Design the shaft of a servomotor: 3000 rpm, 50 N m peak, 1500 N sideways at -40. Positions are in mm from the mounting flange's face, positive toward the rear.

- Output end: plain, 38 k6, from -80 to 0, with an M12 centre hole.
- Front bearing 40 × 80 × 18 at 14 to 32, pushed rearward by 240 N.
- Rotor core: packs of sheets with a 40 ± 0.04 bore, 44 to 98 but varying a little in length, pressed on from the rear. A 4 mm plate lies at each end. Two opposite keys, 8 × 7 × 50, back up the press fit.
- Rear bearing 25 × 52 × 15 at 136 to 151, with a shaft circlip 25 × 1.2 behind it.
- Resolver rotor, bore 17, at 157 to 183, held by an M16 × 1.5 nut 19.6 high.

6000 a year.

The highest bending is at the front bearing, 23 behind the flange: 1500 N × 63 mm = 94.5 N m, which on 40 mm gives 15 MPa. C45 is ample. It is turned from bar, keywayed, and ground on its seats.

A 48 mm collar from 32 to 40 stops the front bearing on one side and the first plate on the other. From there the diameters only fall toward the rear, so core, bearing and resolver all slide on from that end.

The core seat is 40.06, which leaves at least 0.014 of interference with the widest sheets. It runs on to 104, so the second plate still goes home on packs that come out a little long. The keyways are 4 deep. At 50 N m each key sees 1250 N on 42 × 3 mm, or 10 MPa.

Grinding reliefs, 0.3 deep, lie at the shoulders. Both ends have centres. The rear one is a 60° cone, 6 across, with a pilot hole of 2.5, 7 deep from the end face. A bare cone would end 5.2 deep, where the tip of a grinding centre can touch bottom before its flanks bear; the pilot hole leaves that tip 1.8 free.

The part in build123d (millimetres):

```python
"""Shaft."""

import math
from build123d import *

FRONT_L = 46
STACK_L = 50
STACK_AT = FRONT_L
REAR_AT = STACK_AT + STACK_L
LEAD_IN = 0.5
REGISTER_H = 2
FRONT_BEARING = (40, 80, 18)
REAR_BEARING = (25, 52, 15)
FRONT_CLIP = dict(t=2.5, lug=8.5, b=7, hole=3, groove=83.5, gap=10)  # DIN 472 80 x 2.5
SHAFT_CLIP = dict(t=1.2, lug=4.4, b=3, hole=2, wide=4, groove=23.9, gap=4.2)  # DIN 471 25 x 1.2
SHAFT_CLIP_SLOT = 1.3
FRONT_CLIP_AT = 7.5
SUPPORT_RING = (63, 79.8, 1)  # DIN 988
WAVE_H = 3
SUPPORT_AT = FRONT_CLIP_AT + FRONT_CLIP["t"]
WAVE_AT = SUPPORT_AT + SUPPORT_RING[2]
FRONT_BEARING_AT = WAVE_AT + WAVE_H
REAR_SEAT_Z = 55
REAR_BEARING_Z = REAR_SEAT_Z - REAR_BEARING[2]
RESOLVER_SEAT_Z = 61
IRON_AT, IRON_L = STACK_AT - REGISTER_H, STACK_L + 2 * REGISTER_H
CORE_BORE = 40
BALANCE_T = 4
KEY_W = 8
KEY_H = 7
KEY_L = 50
KEY_SHAFT_DEPTH = 4
KEY_TURNS = (90, 270)  # two keys, for balance
RESOLVER_L = 26
RESOLVER_BORE = 17
RESOLVER_AT = REAR_AT + RESOLVER_SEAT_Z
NUT_M = 16
NUT_H = 19.6
END_D, END_L, END_CHAMFER = 38, 80, 1.5
END_FIT = 0.01  # the middle of k6
CENTRE_M, CENTRE_THREAD, CENTRE_DRILLED, CENTRE_CONE_D = 12, 28, 37, 15
UNDERCUT_W, NARROW_UNDERCUT_W, UNDERCUT_DEPTH = 2, 1.1, 0.3  # grinding reliefs at the shoulders
SHOULDER_OD, WAIST_D, REAR_CENTRE_D = 48, 32, 6
REAR_PILOT_D, REAR_PILOT_DEPTH = 2.5, 7  # from the end face: it frees the tip of the grinding centre
BEARING_FIT = 0.01
CORE_FIT = 0.06
FRONT_SHOULDER_AT = FRONT_BEARING_AT + FRONT_BEARING[2]
CORE_AT, IRON_MIDDLE = IRON_AT - BALANCE_T, IRON_AT + IRON_L / 2
CORE_END = IRON_AT + IRON_L + BALANCE_T + 2  # the plain seat runs on, so the rear plate goes home on packs of any length
REAR_BEARING_AT = REAR_AT + REAR_BEARING_Z
SHAFT_CLIP_AT = REAR_AT + REAR_SEAT_Z
NUT_AT = RESOLVER_AT + RESOLVER_L
THREAD_AT, THREAD_RELIEF, THREAD_RELIEF_D = NUT_AT - 1, 3, 13.7
SHAFT_END = NUT_AT + NUT_H + 3
COARSE = {3: (0.5, 2.5), 4: (0.7, 3.3), 5: (0.8, 4.2), 8: (1.25, 6.8), 12: (1.75, 10.2)}
DRILL_POINT = 140
TOP = (Align.CENTER, Align.CENTER, Align.MAX)


def polar(radius, angle):
    return radius * math.cos(math.radians(angle)), radius * math.sin(math.radians(angle))


def slope(height, angle):
    return height * math.tan(math.radians(angle))


def outline(corners):
    """A closed figure through (x, y) or (x, y, corner radius), anticlockwise."""
    with BuildSketch() as figure:
        with BuildLine():
            Polyline([c[:2] for c in corners], close=True)
        make_face()
        for radius in {c[2] for c in corners if len(c) > 2}:
            spots = [Vector(c[:2]) for c in corners if c[2:] == (radius,)]
            fillet(figure.vertices().filter_by(lambda v: any((Vector(v) - s).length < 1e-4 for s in spots)), radius)
    return figure.sketch


def section(*corners):
    """Half a section through the axis, from (radius, z) or (radius, z, corner radius)."""
    return Plane.XZ * outline(corners)


def blind_hole(d, depth):
    """A drilled hole below z = 0."""
    with BuildPart() as hole:
        revolve(section((0, 0), (0, -depth - slope(d / 2, 90 - DRILL_POINT / 2)), (d / 2, -depth), (d / 2, 0)), Axis.Z)
    return hole.part


def tapped(m, thread, drilled):
    with BuildPart() as hole:
        add(blind_hole(COARSE[m][1], drilled))
        Cylinder(m / 2, thread, align=TOP)
    return hole.part


def ring(inner_d, outer_d, start, end):
    with BuildPart() as part:
        revolve(section((inner_d / 2, start), (outer_d / 2, start), (outer_d / 2, end), (inner_d / 2, end)), Axis.Z)
    return part.part


def shaft_steps():
    """Diameter, start and end of each step, from the shaft end to the resolver's nut."""
    return [(END_D + END_FIT, -END_L, 0), (FRONT_BEARING[0] + BEARING_FIT, 0, FRONT_SHOULDER_AT), (SHOULDER_OD, FRONT_SHOULDER_AT, CORE_AT), (CORE_BORE + CORE_FIT, CORE_AT, CORE_END),
            (WAIST_D, CORE_END, REAR_BEARING_AT), (REAR_BEARING[0] + BEARING_FIT, REAR_BEARING_AT, RESOLVER_AT), (RESOLVER_BORE - 0.02, RESOLVER_AT, THREAD_AT), (NUT_M, THREAD_AT, SHAFT_END)]


def shaft_grooves():
    """Diameter, start and end: the grinding reliefs, the circlip's groove and the thread's relief."""
    d = [step[0] for step in shaft_steps()]
    ends = ((d[0], -UNDERCUT_W, UNDERCUT_W), (d[1], FRONT_SHOULDER_AT - UNDERCUT_W, UNDERCUT_W), (d[3], CORE_AT, NARROW_UNDERCUT_W), (d[5], REAR_BEARING_AT, UNDERCUT_W), (d[6], RESOLVER_AT, UNDERCUT_W))
    reliefs = [(round(size - 2 * UNDERCUT_DEPTH, 1), z, z + width) for size, z, width in ends]
    return reliefs + [(SHAFT_CLIP["groove"], SHAFT_CLIP_AT, SHAFT_CLIP_AT + SHAFT_CLIP_SLOT), (THREAD_RELIEF_D, THREAD_AT - THREAD_RELIEF, THREAD_AT)]


def keyway_floor(turn):
    """A key's place: its x runs along the shaft, its z outward."""
    return Plane((*polar(CORE_BORE / 2 - KEY_SHAFT_DEPTH, turn), IRON_MIDDLE), x_dir=(0, 0, 1), z_dir=(*polar(1, turn), 0))


def shaft_profile(steps, stocks):
    """Radius and z along the shaft, each step with its lead-in, and with its stock for grinding."""
    points = []
    for k, ((d, start, end), stock) in enumerate(zip(steps, stocks)):
        front = END_CHAMFER if k == 0 else LEAD_IN * (d > steps[k - 1][0])
        back = 2 * LEAD_IN if k == len(steps) - 1 else LEAD_IN * (d > steps[k + 1][0] + 2 * LEAD_IN)
        r = d / 2 + stock
        points += [(d / 2 - front, start), (r, start + front + stock)] if front else [(r, start)]
        points += [(r, end - back - stock), (d / 2 - back, end)] if back else [(r, end)]
    return points


with BuildPart() as shaft:
    steps = shaft_steps()
    revolve(section((0, -END_L), *shaft_profile(steps, [0] * len(steps)), (0, SHAFT_END)), Axis.Z)
    for d, start, end in shaft_grooves():
        add(ring(d, SHOULDER_OD + 2, start, end), mode=Mode.SUBTRACT)
    with BuildSketch(*map(keyway_floor, KEY_TURNS)):
        SlotOverall(KEY_L, KEY_W)
    extrude(amount=KEY_H, mode=Mode.SUBTRACT)
    with Locations(Location((0, 0, -END_L), (180, 0, 0))):
        add(tapped(CENTRE_M, CENTRE_THREAD, CENTRE_DRILLED), mode=Mode.SUBTRACT)
        Cone(0, CENTRE_CONE_D / 2, CENTRE_CONE_D / 2 / math.tan(math.radians(30)), align=TOP, mode=Mode.SUBTRACT)
    with Locations((0, 0, SHAFT_END)):
        add(blind_hole(REAR_PILOT_D, REAR_PILOT_DEPTH), mode=Mode.SUBTRACT)
        Cone(0, REAR_CENTRE_D / 2, REAR_CENTRE_D / 2 / math.tan(math.radians(30)), align=TOP, mode=Mode.SUBTRACT)

result = shaft.part
```
